The swivel pin of a robot's front caster turns in this piece, which sits in the plastic chassis. Take the chassis's lower seat face as zero, with up as positive. A 7.4 mm hole runs from there to +8.7 mm, and above it is free space up to +13.3 mm. The steel pin is 4 mm thick and must also go back in from below. Near its top it has a bead 5 mm across, with its underside at +11 mm, and the bead must keep the caster from falling out when the robot is lifted. A firm pull by hand should still draw it out for cleaning. The caster's boss, of glass-filled nylon and 7.8 mm across, presses up with as much as 26 N at −1.5 mm and turns endlessly, unlubricated, in dust. 300,000 are needed a year.

One piece has to be both a bearing and a snap, so I choose acetal, which slides dry on steel and springs back. It is injection moulded, between halves that part sideways to free its barbs.

A flange 12 mm across and 1.4 mm thick takes the thrust. Over the caster's boss that is about 26 N on 30 mm², or 0.9 MPa. The boss's glass fibres may scour the acetal, so this wear is to be tested. Above it a body of 7.3 mm slips into the hole. Its 4.2 mm bore guides the pin, and the pin's bead hangs on its top at +11 mm. At the works the pin goes down through the socket and is pressed into the caster. From then on the socket goes in and comes out with the caster, so the bead never has to pass the bore.

A socket that stays in the chassis would have to let the bead through. If a 1.4 mm slot split its wall into two fingers from +5 to +11 mm, the bead would bear on each finger's edges at the slot, 0.7 mm from the slot's middle and 1.98 mm along it. It would have to spread each finger by √(2.5² − 1.98²) − 0.7 = 0.83 mm. Each finger would be half a ring, 6 mm long, with its outermost fibre about 1.3 mm from the neutral line. With the bead at its tip it would strain 3 x 1.3 x 0.83/6² = 9 %, which is too much for acetal that must spring back. Nor would the bead reach their tips from below: the closed ring under the fingers would have to stretch by 0.8/4.2 = 19 %. A closed bore of 5 mm would let it through, but leave the 4 mm pin 0.5 mm of play on every side.

So the socket itself snaps into the chassis. From +4.5 mm up, slits free two tongues in its wall, 2.9 mm wide and 1 mm thick. Their barbs reach 0.25 mm over the hole's upper edge at +8.7 mm, and behind them is room to bend inward without touching the pin. The barb sits 4.5 mm from the tongue's root, and the outermost fibre 0.6 mm from the neutral line, so a tongue strains 3 x 0.6 x 0.25/4.5² = 2.2 %, which acetal should stand for the odd cleaning; that is to be tested.

With 2,700 MPa for acetal and a second moment of area of 0.24 mm⁴, a tongue presses back with 3 x 2,700 x 0.24 x 0.25/4.5³ = 5.3 N. The barbs' undersides slope at 55° to the axis. With friction of 0.2 (11°) the caster comes out at 2 x 5.3 x tan(55° + 11°) = 24 N, which is a firm pull by hand and far more than the caster weighs. Whether the barbs keep that hold after many pulls is to be tested too.

The socket should stand still while the caster turns: the thrust presses its flange on the chassis at about 4.9 mm from the axis, but the boss drags on it at only 3.2 mm. This is to be watched in the wear test.

CAD program (OpenSCAD, mm):

```openscad
// Caster socket. The chassis's lower seat face is at z = 22, with up as positive.
//
// The pin's bead hangs on its top. Two barbed tongues hold it in the chassis, and a firm pull by hand draws it out with the caster.

$fn = 96;
eps = 0.01;

PLAY = 0.1;  // of the socket in the chassis's hole
SOCKET_D = 7.4;  // the caster's socket
SOCKET_SEAT = 22;
SOCKET_TOP = 33;

CASTER_PIN = [4, 23];
SOCKET_LOW = SOCKET_SEAT - 1.4;
HOLE_TOP = SOCKET_SEAT + 8.7;  // the barbs catch on this edge of the chassis

r = CASTER_PIN[0] / 2 + 0.1;
hole = SOCKET_D / 2;
root = SOCKET_SEAT + 4.5;
body = hole - PLAY / 2;

// A rectangle at level a, extruded down to level b and narrowing toward it by the draft.
module prism(u0, u1, v0, v1, a, b, draft = 0) {
    w = u1 - u0;
    h = v1 - v0;
    inset = (a - b) * tan(draft);
    translate([(u0 + u1) / 2, (v0 + v1) / 2, a])
        mirror([0, 0, 1])
            linear_extrude(height = a - b, scale = [1 - 2 * inset / w, 1 - 2 * inset / h])
                square([w, h], center = true);
}

module sleeve() {
    rotate_extrude()
        polygon([
            [r + 0.3, SOCKET_LOW], [6, SOCKET_LOW], [6, SOCKET_SEAT], [body, SOCKET_SEAT],
            [body, SOCKET_TOP - 0.3], [body - 0.3, SOCKET_TOP],
            [r, SOCKET_TOP], [r, SOCKET_LOW + 0.3]
        ]);
}

module barb() {
    intersection() {
        rotate_extrude()
            polygon([
                [3, HOLE_TOP], [hole - 0.15, HOLE_TOP], [hole + 0.25, HOLE_TOP + 0.28],
                [hole + 0.25, HOLE_TOP + 0.5], [hole - 0.15, HOLE_TOP + 1.3], [3, HOLE_TOP + 1.3]
            ]);
        prism(0, 5, -1.7, 1.7, SOCKET_TOP, SOCKET_SEAT);
    }
}

// round a tongue and behind it
module slit() {
    difference() {
        prism(1.5, 5, -2.1, 2.1, SOCKET_TOP + eps, root, 0.6);
        prism(2.6, 6, -1.4, 1.4, SOCKET_TOP + 2 * eps, root - eps, -0.6);  // the tongue
    }
}

difference() {
    union() {
        sleeve();
        for (a = [0, 180]) rotate([0, 0, a]) barb();
    }
    for (a = [0, 180]) rotate([0, 0, a]) {
        slit();
        prism(2.3, 5, -1.8, 1.8, SOCKET_TOP + 1, SOCKET_TOP - 0.5);  // keeps the tongue's end clear of the bead
    }
}
```
